We charge the robot through two sprung contacts on the back wall of its bay. One design serves both, so 600,000 a year.

Datum is a 1.75 mm pilot hole in the flat plastic wall. The robot backs in horizontally and stops with a flat nickel-plated plate 17.25 mm in front of the wall, tilted by 2.5 degrees. The plate lies behind a window 22 mm wide, centred on the hole. The window's outer edge is about 11 mm from the wall, and it spans from 6 to 28 mm below the hole. The contact must reach in, touch the plate and not snag as the robot leaves. The supply lead is soldered on just above the hole.

It carries 1.7 A at 20 V, in air that is damp from mop washing, and is pressed several times a day.

This is a spring and a conductor in one, so I stamp and bend it from 0.3 mm phosphor bronze strip and nickel-plate it against the damp.

A flat foot with a 2.5 mm hole takes a screw. From it an arm 8 mm wide and 25 mm long leans out at 50 degrees to the wall, down into the window, with 7 mm to spare on each side. At its end the strip turns back through a right angle for 4.5 mm, so the plate meets a smooth outside bend of 1.3 mm radius and not a cut edge.

Free, the bend stands 19.0 mm from the wall, so the plate presses it back by about 1.8 mm. The arm's rate is 3 x 110,000 x 0.018 / 25^3 = 0.38 N/mm, or 0.92 N/mm square to the wall at this slope. That gives about 1.7 N. The stress at the heel is 1.7 x 16 / 0.12 = 230 MPa, which spring-hard strip bears, and the end stays inside the window.

The scatter of the bend angle sets the arm's length. With 23 mm the bend would stand 17.5 mm from the wall and be pressed back by only 0.25 mm, with 0.3 N. One degree at the heel would move it by 15 x 0.0175 = 0.26 mm, so a contact bent one degree too flat wouldn't touch the plate at all. With 25 mm one degree takes 16 x 0.0175 = 0.28 mm of the 1.8 mm. The bend angle must still be held closely, and contact at 1.7 A tested.

CAD program (build123d, mm):

```python
"""Dock contact."""

from functools import cache
from math import acos, cos, radians, sin, sqrt, tan
from build123d import *

DRAFT = 0.5
SMALL_CLEAR = 2.5
LEAF_W = 8
LEAF_T = 0.3
LEAF_ARM = 25  # the plate presses the bend back by 1.8; at 23, one degree too flat would miss it
LEAF_ANGLE = 50
LEAF_FOOT, LEAF_TIP, LEAF_BEND = (-5, 4), 4.5, 1
SIDE = Plane.YZ


def polar(r, angle, origin=(0, 0)):
    return origin[0] + r * cos(radians(angle)), origin[1] + r * sin(radians(angle))


def filled(edges):
    face = Face(Wire(edges))
    return Sketch([face if face.normal_at().Z > 0 else -face])


def outline(points):
    """A polygon of (x, y) or (x, y, corner radius)."""
    corners, edges = [], []
    for before, here, after in zip([points[-1], *points], points, [*points[1:], points[0]]):
        p, r = Vector(*here[:2]), here[2] if len(here) > 2 else 0
        a, b = (Vector(*before[:2]) - p).normalized(), (Vector(*after[:2]) - p).normalized()
        half = acos(a.dot(b)) / 2
        corners.append((p + a * (r / tan(half)), p + (a + b).normalized() * (r / sin(half) - r), p + b * (r / tan(half))) if r else (p,))
    for corner, following in zip(corners, [*corners[1:], corners[0]]):
        if len(corner) > 1:
            edges.append(Edge.make_three_point_arc(*corner))
        if (following[0] - corner[-1]).length > 1e-6:
            edges.append(Edge.make_line(corner[-1], following[0]))
    return filled(edges)


def discs(d, points=((0, 0),)):
    return Sketch([Face(Wire.make_circle(d / 2, Plane((p[0], p[1], 0)))) for p in points])


def prism(sketch, start, end, draft=DRAFT, on=Plane.XY):
    """The sketch drawn from one level of its plane to another; its walls lean in by the draft on the way."""
    plane, way, solids = on.offset(start), on.z_dir * (1 if end > start else -1), []
    for face in sketch.faces():
        solid = Solid.extrude(plane.from_local_coords(face), way * abs(end - start))
        walls = [f for f in solid.faces() if abs(f.normal_at().dot(way)) < 0.01]
        solids.append(solid.draft(walls, Plane(plane.origin, z_dir=way), draft) if draft else solid)
    return Part(solids)


def pad(sketch, start, end, draft=DRAFT, on=Plane.XY):
    add(prism(sketch, start, end, draft, on))


def pocket(sketch, mouth, floor, draft=DRAFT, on=Plane.XY):
    add(prism(sketch, mouth, floor, draft, on), mode=Mode.SUBTRACT)


def holes(d, points, start, end, on=Plane.XY):
    pocket(discs(d, points), start, end, 0, on)


@cache
def make_dock_contact():
    """A leaf: its foot lies on the wall, z = 0, with the screw at the origin. z points out from the wall and -y down, the way the arm leans."""
    t, r, heel = LEAF_T, LEAF_BEND, (LEAF_FOOT[0], 0)
    knee = polar(LEAF_ARM, 180 - LEAF_ANGLE, heel)
    tip = polar(LEAF_TIP, 270 - LEAF_ANGLE, knee)
    upper = [(*polar(t / cos(radians(LEAF_ANGLE / 2)), 90 - LEAF_ANGLE / 2, heel), r), (*polar(t * sqrt(2), 135 - LEAF_ANGLE, knee), r + t), polar(t, 180 - LEAF_ANGLE, tip)]
    with BuildPart() as part:
        pad(outline([(LEAF_FOOT[1], 0), (LEAF_FOOT[1], t), *upper, tip, (*knee, r), (*heel, r + t)]), -LEAF_W / 2, LEAF_W / 2, 0, SIDE)
        holes(SMALL_CLEAR, [(0, 0)], 0, t)
    return part.part


result = make_dock_contact()
```
